- Body of a robot's left hand. It holds five small servos and the knuckles of four fingers.
- Datum: wrist axis; z up the arm, back of the hand +x, thumb side −y; mm.
- Wrist fork: underside at z −18.5, 10 mm centre hole for leads, 2.2 mm screws at x 7, y ±7.
- Knuckle axis: x 0, z −92.5. Fingers at y −38, −22.5, −7, 8.5, with tongues 4.2 wide, a cord 3.2 each side of the middle, 2 mm pins and pulleys of radius 5.
- Servos: 7 x 20 x 16.6 each, with a tendon drum at one end.
- A cover, which carries the thumb, closes the palm side from x −3.6, between z −85 and −21. Its 2.2 mm screws stand at (y, z) (9, −32) and (−14.7, −73).
- Load: 68 N in a tendon at stall; payload 0.2 kg.
- Dry rooms, 20 a year.

Five servos, 16.6 mm long across the hand, cannot lie side by side in one palm. They are stacked in three rows: one for the thumb at the top, then two, then two nearest the knuckles. Each lies flat in a pocket open toward the cover, so it can be replaced. Powder printing strays by about 0.3 mm, so with 0.1 mm of play a side, 0.2 mm in all, a servo might not drop in. Each pocket therefore has 0.4 mm in all and measures 7.4 x 20.4 x 17 mm; at worst 0.1 mm is left. The rows stand 21.2 mm apart, which keeps walls of 0.8 mm between them, and 1.9 mm between the last row and the knuckle forks.

The middle and ring fingers' tendons run straight from the drums to the knuckles. Ribs under the index and little fingers' drums spread their tendons round the servos below.

These pockets and tendon ways rule out simple milling. Nylon powder printing makes them in one piece, and behind the finger servos the back is cored to a 2.2 mm skin to keep the hand light.

The knuckle forks are 8.4 mm wide and contain small bosses for the coupling cords. At stall a pin loads each side with 34 N. On the thinnest outer wall, 2.8 mm, that is 6 MPa.

A collar on top centres the hand in the wrist fork.

CAD program (FreeCAD, mm):

```python
"""Palm left."""

import math
import FreeCAD as App
import Part
from FreeCAD import Vector

PILOT = {2.2: 1.7}  # for thread-forming screws
PLAY = 0.3  # round the collar in the wrist fork's hole, and between a finger's tongue and the bosses beside it
SERVO_PLAY = 0.2  # on each side of a servo in its pocket: 0.4 in all, as powder printing strays by 0.3


class Servo:
    """A servo's case about its output axis z, the body toward -y."""

    def __init__(self, width, length, height, nose, face, horn):
        self.width, self.height, self.nose, self.tail = width, height, nose, length - nose
        self.face, self.horn = face, horn


MICRO = Servo(7, 20, 16.6, 5, 11.5, 7)  # its horn is the tendon drum
HORN_GAP = 0.2
WRIST_T = 1.52
WRIST_DROP = 17
WRIST_HOLE = 10
WRIST_WAY = 7
PALM_HOLE = (-26, 3, 7)
PALM_TOP = -WRIST_DROP - WRIST_T
PALM = ((-92, 7.5, -45.5, 16, -15, 5, 5), (-82, 9.5, -46.5, 17.5, -15, 4.4, 4.4), (-62, 11.5, -42, 19, -12, 3.6, 3.6),
        (-42, 12, -32, 19, -7, 3.2, 3.2), (-28, 12.5, -23, 18.5, -2, 3, 3), (PALM_TOP, 14.5, -19, 18, 0, 3, 3))
PALM_WALL, PALM_LEDGE, PALM_CORE = 2.2, 2, -7.6  # the last is the x at which the coring stops under the thumb
PALM_SCREWS, COVER_Z, COVER_SCREWS = ((7, -7), (7, 7)), (-85, -21), ((9, -32), (-14.7, -73))  # (x, y); z; (y, z)
KNUCKLE_Z, FINGER_Y = -92.5, {"index": -38, "middle": -22.5, "ring": -7, "little": 8.5}
FINGER_W, FINGER_T, TONGUE, FORK = 13, 12, 4.2, 8.4
PIN_D = 2
TENDON = 0.6
TENDON_WAY = 1.3
PULLEY_R = 5
DRUM_R = 2
BOSS_R = {"finger": 3.5, "thumb": 2.5}
GUIDED, GUIDE_DROP, GUIDE_T = ("index", "little"), 5, 1.8  # a rib under these drums spreads their tendons round the servo below
THUMB_AT = (-16.5, -24, -38)
THUMB_SPLAY = 20
DRUMS = {"thumb": (-20, -36.5, -1), "index": (-32, -57.7, -1), "little": (10.5, -57.7, 1), "middle": (-22.5, -78.9, 1), "ring": (-7, -78.9, -1)}  # y, z, the way it faces
SIDES = (1, -1)


def eased(rows, count):
    """So many rows at even steps, on curves that pass through the given ones and never overshoot them."""
    steps = [math.hypot(b[0] - a[0], max(abs(v - u) for u, v in zip(a[1:4], b[1:4]))) for a, b in zip(rows, rows[1:])]
    rates = [[(v - u) / h for u, v in zip(a, b)] for a, b, h in zip(rows, rows[1:], steps)]
    slopes = [rates[0], *([2 * p * q / (p + q) if p * q > 0 else 0 for p, q in zip(a, b)] for a, b in zip(rates, rates[1:])), rates[-1]]
    run, out = [0], []
    for step in steps:
        run.append(run[-1] + step)
    for i in range(count):
        s = run[-1] * i / (count - 1)
        k = min(sum(r <= s for r in run) - 1, len(steps) - 1)
        t, h = (s - run[k]) / steps[k], steps[k]
        out.append(tuple((1 + 2 * t) * (1 - t) ** 2 * a + t * (1 - t) ** 2 * h * p + t * t * (3 - 2 * t) * b + t * t * (t - 1) * h * q
                         for a, b, p, q in zip(rows[k], rows[k + 1], slopes[k], slopes[k + 1])))
    return out


PALM_FINE = eased(PALM, 300)


def row_at(table, z):
    """The row at a height, from a table of fine steps; beyond the ends, the end row."""
    k = min(max(sum(row[0] < z for row in table), 1), len(table) - 1)
    t = min(max((z - table[k - 1][0]) / (table[k][0] - table[k - 1][0]), 0), 1)
    return (z, *(a + (b - a) * t for a, b in zip(table[k - 1][1:], table[k][1:])))


def inset(rows, wall):
    """The rows of the room behind a wall. It runs 1 past the open ends."""
    table = eased(rows, 300)
    low, high = rows[0][0] - 1, rows[-1][0] + 1
    out = []
    for row in eased(rows, 60):
        z = low + (row[0] - rows[0][0]) * (high - low) / (rows[-1][0] - rows[0][0])
        near = [(row_at(table, z + wall * math.sin(a)), wall * math.cos(a)) for a in (math.radians(k) for k in range(-88, 89, 4))]
        out.append((z, min(r[1] - w for r, w in near), max(r[2] + w for r, w in near), min(r[3] - w for r, w in near), *row_at(table, z)[4:]))
    return out


def rim_point(row, angle):
    """The point of a row's outline at an angle from straight ahead, toward +x."""
    z, half, front, back, widest, full_front, full_back = row
    s, c = math.sin(angle), math.cos(angle)
    depth, full = (widest - front, full_front) if c > 0 else (back - widest, full_back)
    reach = (abs(s) ** full + abs(c) ** full) ** (-1 / full)
    return Vector(half * s * reach, widest - depth * c * reach, z)


def lofted(outlines):
    """A smooth solid through closed outlines of equally many points."""
    knots = [float(k) for k in range(len(outlines[0]) + 1)]
    wires = []
    for points in outlines:
        curve = Part.BSplineCurve()
        curve.interpolate(Points=points, PeriodicFlag=True, Parameters=knots)
        wires.append(Part.Wire([curve.toShape()]))
    return Part.makeLoft(wires, True, False, False, 8)


def body(rows, count=10, around=40):
    """The solid through rows (z, half width, front y, back y, widest y, fullness in front, fullness behind)."""
    angles = [math.pi + 2 * math.pi * k / around for k in range(around)]
    return lofted([[rim_point(row, a) for a in angles] for row in eased(rows, count)])


def skin_y(table, x, z):
    _, half, front, _, widest, full, _ = row_at(table, z)
    return widest + (front - widest) * (1 - (abs(x) / half) ** full) ** (1 / full)


def at(x, y, z):
    return App.Placement(Vector(x, y, z), App.Rotation())


def placed(place, shape):
    return shape.transformed(place.toMatrix())


def facing(point, way, level=None):
    """A place with its z along way; its x is level, unless given."""
    way = Vector(way)
    if level:
        across = Vector(level)
    elif math.hypot(way.x, way.y) > 1e-6:
        across = Vector(0, 0, 1).cross(way)
    else:
        across = Vector(1, 0, 0)
    return App.Placement(Vector(point), App.Rotation(across, way.cross(across), way, "ZXY"))


def on_face(table, x, z):
    """The place on the front of a body, its z pointing out."""
    rise = skin_y(table, x, z - 1) - skin_y(table, x, z + 1)
    way = Vector(skin_y(table, x - 1, z) - skin_y(table, x + 1, z), 2, rise)
    return facing((x, skin_y(table, x, z), z), way * -1)


def slab(x, y, z):
    """The box between two values on each axis."""
    (x0, x1), (y0, y1), (z0, z1) = sorted(x), sorted(y), sorted(z)
    return Part.makeBox(x1 - x0, y1 - y0, z1 - z0, Vector(x0, y0, z0))


def rods(places, d, top, bottom):
    """A cylinder on the z axis of each place, between two heights."""
    return [placed(place, Part.makeCylinder(d / 2, top - bottom, Vector(0, 0, bottom))) for place in places]


def rounded(corners, radius=0):
    """The face inside corners (u, v), or (u, v, radius of its own)."""
    points = [Vector(u, v, 0) for u, v, *_ in corners]
    bends = []
    for i, (_, _, *own) in enumerate(corners):
        r = own[0] if own else radius
        p = points[i]
        a = (points[i - 1] - p).normalize()
        b = (points[(i + 1) % len(points)] - p).normalize()
        half = a.getAngle(b) / 2
        reach = r / math.tan(half)
        middle = p + (a + b).normalize() * (r / math.sin(half) - r)
        bends.append((r, p + a * reach, middle, p + b * reach))
    edges = []
    for i, (r, start, middle, end) in enumerate(bends):
        edges.append(Part.LineSegment(bends[i - 1][3], start).toShape())
        if r:
            edges.append(Part.Arc(start, middle, end).toShape())
    return Part.Face(Part.Wire(edges))


def pad(u, v, radius):
    """A rectangle with round corners between two values of u and of v."""
    return rounded([(u[0], v[0]), (u[1], v[0]), (u[1], v[1]), (u[0], v[1])], radius)


def slit(width, length):
    """An upright slot about the origin, with round ends."""
    r, h = width / 2, (length - width) / 2
    return Part.Face(Part.Wire([
        Part.Arc(Vector(r, h, 0), Vector(0, h + r, 0), Vector(-r, h, 0)).toShape(),
        Part.LineSegment(Vector(-r, h, 0), Vector(-r, -h, 0)).toShape(),
        Part.Arc(Vector(-r, -h, 0), Vector(0, -h - r, 0), Vector(r, -h, 0)).toShape(),
        Part.LineSegment(Vector(r, -h, 0), Vector(r, h, 0)).toShape(),
    ]))


def disc(u, v, d):
    return Part.Face(Part.Wire([Part.Circle(Vector(u, v, 0), Vector(0, 0, 1), d / 2).toShape()]))


def along_x(face, x0, x1):
    """The prism of a face drawn in (y, z)."""
    turn = App.Rotation(Vector(0, 1, 0), Vector(0, 0, 1), Vector(1, 0, 0), "ZXY")
    return placed(App.Placement(Vector(x0, 0, 0), turn), face).extrude(Vector(x1 - x0, 0, 0))


def along_y(face, y0, y1):
    """The prism of a face drawn in (x, z)."""
    turn = App.Rotation(Vector(1, 0, 0), 90)
    return placed(App.Placement(Vector(0, y0, 0), turn), face).extrude(Vector(0, y1 - y0, 0))


def along_z(face, z0, z1):
    return placed(at(0, 0, z0), face).extrude(Vector(0, 0, z1 - z0))


def largest(part):
    """The piece without the offcuts that a cut has left."""
    return max(part.Solids, key=lambda solid: solid.Volume)


OVER = (-400, 400)
HALF_TURN = App.Placement(Vector(0, 0, 0), App.Rotation(Vector(0, 0, 1), 180))
palm_screws = [at(x, y, -WRIST_DROP) for x, y in PALM_SCREWS]
COVER_X = -MICRO.width / 2 - 0.1
FLOOR_X = COVER_X + MICRO.width + 2 * SERVO_PLAY  # of the servos' pockets
cover_screws = [facing((COVER_X - 3.5, y, z), (-1, 0, 0)) for y, z in COVER_SCREWS]
thumb_place = App.Placement(Vector(*THUMB_AT), App.Rotation(Vector(1, 0, 0), -THUMB_SPLAY))
knuckles = {"thumb": thumb_place * HALF_TURN, **{digit: at(0, y, KNUCKLE_Z) for digit, y in FINGER_Y.items()}}  # each digit closes toward its own -x
DRUM_MIDDLE = (MICRO.height / 2 + HORN_GAP + MICRO.face) / 2
finger_servos = {digit: facing((0, y, z), (0, way, 0), (way, 0, 0)) * at(0, 0, -DRUM_MIDDLE) for digit, (y, z, way) in DRUMS.items()}
THUMB_WAYS = [(Vector(-4, DRUMS["thumb"][0], DRUMS["thumb"][1] - s * (DRUM_R + 1)), thumb_place.multVec(Vector(7, 0, -s * PULLEY_R)))
              for s in SIDES]  # from the drum into the plane of the thumb's pulley


def boss_radius(digit):
    return BOSS_R["thumb" if digit == "thumb" else "finger"]


def servo_pocket(digit):
    """From the cover to the pocket's floor."""
    way = DRUMS[digit][2]
    return placed(finger_servos[digit], slab((way * COVER_X, way * FLOOR_X), (-MICRO.tail - SERVO_PLAY, MICRO.nose + SERVO_PLAY),
                                             (-MICRO.height / 2 - SERVO_PLAY, MICRO.height / 2 + SERVO_PLAY)))


def palm_rooms():
    """Pockets for the five servos and their drums, and the ways of tendons and leads."""
    rooms = [along_z(disc(0, 0, WRIST_WAY), -26, -15), slab((-6.3, COVER_X + 1), (-14.5, -7), (-66, -23)), slab((-6.3, -1), (-13, 3.5), (-27, -22)),
             slab((-6.3, -3), (-31, 2), (-69.5, -64))]
    for digit, place in finger_servos.items():
        (y, z, _), r = DRUMS[digit], MICRO.horn / 2 + 0.6
        rooms += [servo_pocket(digit),
                  placed(place, along_z(pad((-r, r), (-r, r), 1.5), MICRO.height / 2 - 0.3, MICRO.face + 0.5))]
        if digit in FINGER_Y:
            rooms.append(along_x(rounded([(y - 1.2, z), (y + 1.2, z), (FINGER_Y[digit] + 1.2, KNUCKLE_Z + 4),
                                          (FINGER_Y[digit] - 1.2, KNUCKLE_Z + 4)]), -5.6, 5.6))
    return rooms


def whole_palm():
    palm = body(PALM)
    palm = palm.fuse(along_z(disc(0, 0, WRIST_HOLE - 2 * PLAY), PALM_TOP, -WRIST_DROP + 0.8))
    palm = palm.fuse(along_y(disc(0, KNUCKLE_Z, FINGER_T), FINGER_Y["index"] - FINGER_W / 2 - 0.5, FINGER_Y["little"] + FINGER_W / 2 + 0.5))
    palm = palm.fuse(placed(thumb_place, along_y(rounded([(-6, -6, 5.9), (-6, 6, 5.9), (11, 14), (11, -10)]), -FINGER_W / 2 - 0.5, FINGER_W / 2 + 0.5)))
    palm = palm.removeSplitter()
    for room in palm_rooms():
        palm = palm.cut(room)
    reach, core = MICRO.height / 2 - PALM_LEDGE, body(inset(PALM, PALM_WALL)).common(slab((PALM_CORE, 20), OVER, OVER))
    for digit in FINGER_Y:  # cored out on both sides of each finger's servo, but for a ledge
        palm = palm.cut(placed(finger_servos[digit], slab((-20, 20), (PALM_LEDGE - MICRO.tail, MICRO.nose - PALM_LEDGE), (-reach, reach))).common(core))
    for digit in GUIDED:  # each rib reaches under its own servo's pocket, so that both its ends hold
        y, z, way = DRUMS[digit]
        rib = along_y(pad((COVER_X, FLOOR_X), (z - GUIDE_DROP - GUIDE_T / 2, z - GUIDE_DROP + GUIDE_T / 2), 0.8), y - 2 * way, y + 3 * way)
        palm = palm.fuse(rib.cut(servo_pocket(digit)))
    palm = palm.removeSplitter()
    for y in FINGER_Y.values():
        palm = palm.cut(slab((-20, 20), (y - FORK / 2, y + FORK / 2), (-110, KNUCKLE_Z + FINGER_T / 2 + 0.5)))
    palm = palm.cut(placed(thumb_place, slab((-12, 6.8), (-FORK / 2, FORK / 2), (-20, 20))))
    palm = palm.cut(placed(thumb_place, slab((-12, 6.8), (-8, 8), (-30, -6.4))))
    for digit, place in knuckles.items():  # the bosses of the cords, the holes in which these are tied, and the pin's seat
        r, reach = boss_radius(digit), FINGER_W / 2 + 1.5
        for s in SIDES:
            palm = palm.fuse(placed(place, along_y(disc(0, 0, 2 * r - TENDON), s * (TONGUE / 2 + PLAY), s * (FORK / 2 + 0.1))))
        for z, d in ((r + 0.9, TENDON_WAY), (0, PIN_D)):
            palm = palm.cut(placed(place, along_y(disc(0, z, d), -reach, reach)))
    palm = palm.removeSplitter()
    z, width, length = PALM_HOLE
    palm = palm.cut(placed(on_face(PALM_FINE, 0, z), along_z(slit(width, length), -1.5, 2)))
    for start, end in THUMB_WAYS:
        for rod in rods([facing(start, end - start)], 2.6, (end - start).Length + 1.5, -1.5):
            palm = palm.cut(rod)
    return palm


def make_palm_left():
    palm = whole_palm().cut(slab((-40, COVER_X), (-60, 40), COVER_Z))
    for rod in rods(palm_screws + cover_screws, PILOT[2.2], 0, -10.5):
        palm = palm.cut(rod)
    return largest(palm.removeSplitter())


result = make_palm_left()
Part.show(result)
```
